In the deck of a pallet turntable, two cross beams lie 417 mm apart between their axes. Each is a tube 80 mm wide and 100 mm high with 20 mm corner radii. This piece joins them lengthwise and carries on the bending from the deck's overhung ends: up to 6.2 kN m at either beam, fading to nothing at the other. Midway between the beams, at half height, cables pass through in a bush with a 36 mm barrel. A flat bar 5 mm thick crosses underneath, level with the beams' undersides, within 55 mm of the middle. Each deck has two, so 240 are made a year.

Bending in one upright plane suits a plate on edge. I use 20 mm S235, laser-cut to the beams' full 100 mm height and welded in. At the beam's face 6.2 kN m over 33.3 cm³ gives 186 MPa, below yield.

A square end would leave open gaps at the tubes' round corners, just where the stress is highest. The ends are therefore coped, with horns that follow the corners 8 mm onto the beams and stop 4 mm thick, so there is no feather edge to burn away.

The 36 mm cable hole sits at mid-height. A relief 120 mm long and 10 mm high clears the flat bar by 5 mm. At the hole only half the moment is left: 3.1 kN m over about 23 cm³ is 135 MPa. The relief's end lies 60 mm nearer the loaded beam and is worse off: 4.0 kN m over 27 cm³ is 148 MPa, still less than at the beam's face.

The model, in build123d:

```python
"""Middle girder, drawn lying flat: x runs from beam to beam, y is up in the deck, and z is the thickness.

The origin lies midway between the beams at half height, on one face of the plate.
"""

import math
from collections import defaultdict
from build123d import *

EDGE_BREAK = 0.3  # on cut edges that a hand meets: brushed at the bench before folding and coating, where the piece is not tumbled
ON_TOP = (Align.CENTER, Align.CENTER, Align.MAX)
DECK_BEAM = (80, 100, 10)
DECK_BEAM_Y = 208.5
GIRDER_T = 20
GIRDER_LAND = 4
GIRDER_WAY, GIRDER_RELIEF = 36, (120, 10, 8)  # the cables' hole, and the gap over the flat bar: length, height, radius


def drill(d, depth, places):
    """Holes in the piece that is being built, from each place along its -z."""
    with Locations(*places):
        Cylinder(d / 2, depth, align=ON_TOP, mode=Mode.SUBTRACT)


def break_edges(piece, size):
    """Breaks the cut edges of the sheet or tube that is being built, all but those of its small holes. With size 0 it stays as it is cut."""
    if size:
        normals = defaultdict(list)
        for face in piece.faces():
            for edge in face.edges():
                normals[edge].append(face.normal_at(edge @ 0.5))
        sharp = [edge for edge, beside in normals.items() if beside[0].dot(beside[-1]) < 0.5]
        chamfer([edge for edge in sharp if edge.length > (120 if edge.is_closed else 15)], size)


def girder_outline(*beams):
    """The sketch of a plate that stands between two beams, each a section and its axis's place along x, and is coped to their round corners."""
    (_, start), (_, end) = beams
    h = DECK_BEAM[1]
    with BuildSketch() as sketch:
        with Locations(((start + end) / 2, 0)):
            Rectangle(end - start, h)
        for (w, _, wall), y in beams:
            corner = 2 * wall
            horn = corner - math.sqrt(corner ** 2 - (corner - GIRDER_LAND) ** 2)
            with Locations((y, 0)):
                RectangleRounded(w, h, corner, mode=Mode.SUBTRACT)
                Rectangle(w - 2 * horn, h, mode=Mode.SUBTRACT)
    return sketch.sketch


edge = EDGE_BREAK

length, height, radius = GIRDER_RELIEF
with BuildPart() as plate:
    with BuildSketch():
        add(girder_outline((DECK_BEAM, -DECK_BEAM_Y), (DECK_BEAM, DECK_BEAM_Y)))
        with Locations((0, -DECK_BEAM[1] / 2)):
            RectangleRounded(length, 2 * height, radius, mode=Mode.SUBTRACT)
    extrude(amount=GIRDER_T)
    drill(GIRDER_WAY, GIRDER_T, [(0, 0, GIRDER_T)])
    break_edges(plate, edge)

result = plate.part
```
